Four power transistors or diodes in TO-247 cases are screwed in a row to an aluminium heat sink. Their metal backs are live, at up to 400 V, and must be insulated from the sink while their heat, up to 11 W each, passes into it.

From the first device's screw: the others follow at 17 mm pitch. Each case is 15.9 mm wide and reaches 14.9 mm below its screw and 6.1 mm above. The screws are M3. The sink's flat face runs from 11.5 mm before the first screw to 62.5 mm after it, and from 19.2 mm below to 11 mm above.

Keep at least 3 mm along the surface from any device's edge to bare aluminium. Two rows in each module need this part: 400,000 a year.

One strip under the whole row is a single piece to place, and it leaves no bare aluminium between neighbours only 1.1 mm apart. Four separate pads couldn't give 3 mm there.

The strip is 73.4 × 28.5 mm. It passes the cases by 3.2 mm at the ends, 4.1 mm below and 3.4 mm above, and still stays within the sink's face. Four holes of 3.4 mm let the M3 screws through.

I choose filled silicone sheet, 0.5 mm thick. It is soft enough to fill the roughness of both faces under the screws' pressure, so no grease is needed, and thin enough to keep the heat's path short. The shape is flat with round holes, so a steel-rule die cuts it in one stroke.

CAD program (CadQuery, mm):

```python
"""Thermal pad."""

import cadquery as cq

CLEAR_M3 = 3.4
PAD_T, PAD_END, PAD_BELOW, PAD_ABOVE = 0.5, 11.2, 19, 9.5  # from the screws; 3 or more past the devices all round
DEVICE_PITCH = 17


def pad_plan(devices):
    """Corners and holes of the one pad under a row of devices, from the first one's screw."""
    holes = [(DEVICE_PITCH * i, 0) for i in range(devices)]
    return (-PAD_END, -PAD_BELOW, holes[-1][0] + PAD_END, PAD_ABOVE), holes


devices = 4

(x0, y0, x1, y1), holes = pad_plan(devices)
result = (
    cq.Workplane("XY")
    .box(x1 - x0, y1 - y0, PAD_T, centered=False)
    .translate((x0, y0, 0))
    .cut(cq.Workplane("XY").pushPoints(holes).circle(CLEAR_M3 / 2).extrude(PAD_T))
)
```
